- This screw turns in place and lifts a tapped clamp, M5 x 0.8, that squeezes a wire.
- Datum: the steel pad that its tip stands on; heights go up from there.
- Clamp's thread: 0.3 to 4.3 mm when lowered, 7.6 to 11.6 mm when raised. It must engage fully at both ends.
- Plastic collar: 5.5 mm hole, top face at 14.8 mm. It takes the driver's push.
- Plastic rim above: 7.2 mm hole, underside at 18.6 mm. The screw must not come out past it; the driver reaches through it.
- Room between collar and rim: 8.6 mm across.
- Torque 2.5 N·m, about 2.5 kN of thrust on the pad. Installers use cross or flat drivers.
- Indoor air, occasional retightening.
- 300,000 a year.

The head has to stay between collar and rim. At 8 mm across it cannot pass the 7.2 mm hole. The shank is 15 mm long, so the head's underside rides 0.2 mm over the collar while the tip stands on the pad. The head's edge is 3 mm high and stays 0.6 mm under the rim; a 1 mm dome rises into the hole towards the driver.

The thread runs from the tip to 1.2 mm below the head. That leaves about 2 mm beyond the raised clamp.

Thrust gives 2,500/14.2 = 176 MPa in the thread, which 23MnB4 hardened to class 8.8 carries easily with the torsion added. At this number the screw is cold headed with its cross, 2.4 mm deep. A slot 1.1 mm wide and 1.6 mm deep is then cut right across for flat drivers, the thread is rolled, and zinc keeps off rust.

The part in FreeCAD (millimetres):

```python
"""Terminal screw. Its z = 0 is the underside of the head, 15 mm above the pad that the tip stands on."""

import FreeCAD as App
import Part
from FreeCAD import Vector

SCREW_D = 5
SCREW_L = 15
HEAD_D = 8
HEAD_H = 3
DOME = 1
DRIVE_W, CROSS_L, CROSS_DEPTH, SLIT_DEPTH, CONE_D = 1.1, 5.4, 2.4, 1.6, 4

top = HEAD_H + DOME

# Half section in the XZ plane, with a slightly domed head
points = [
    Vector(CONE_D / 2, 0, top),
    Vector(DRIVE_W / 2, 0, top - CROSS_DEPTH),
    Vector(0, 0, top - CROSS_DEPTH),
    Vector(0, 0, -SCREW_L),
    Vector(SCREW_D / 2, 0, -SCREW_L),
    Vector(SCREW_D / 2, 0, 0),
    Vector(HEAD_D / 2, 0, 0),
    Vector(HEAD_D / 2, 0, HEAD_H),
]
chord = points[-1] - points[0]
outward = Vector(-chord.z, 0, chord.x).normalize()
crown = (points[0] + points[-1]) * 0.5 + outward * 0.1
dome = Part.Arc(points[-1], crown, points[0]).toShape()
profile = Part.Face(Part.Wire(Part.makePolygon(points).Edges + [dome]))
screw = profile.revolve(Vector(0, 0, 0), Vector(0, 0, 1), 360)

# Cross recess
cross = Part.makeBox(CROSS_L, DRIVE_W, 2 * CROSS_DEPTH,
                     Vector(-CROSS_L / 2, -DRIVE_W / 2, top - CROSS_DEPTH))
cross = cross.fuse(Part.makeBox(DRIVE_W, CROSS_L, 2 * CROSS_DEPTH,
                                Vector(-DRIVE_W / 2, -CROSS_L / 2, top - CROSS_DEPTH)))
screw = screw.cut(cross.removeSplitter()).removeSplitter()

# Slit across the head
slit = Part.makeBox(2 * HEAD_D, DRIVE_W, 2 * SLIT_DEPTH,
                    Vector(-HEAD_D, -DRIVE_W / 2, top - SLIT_DEPTH))
screw = screw.cut(slit).removeSplitter()

result = screw
Part.show(result)
```
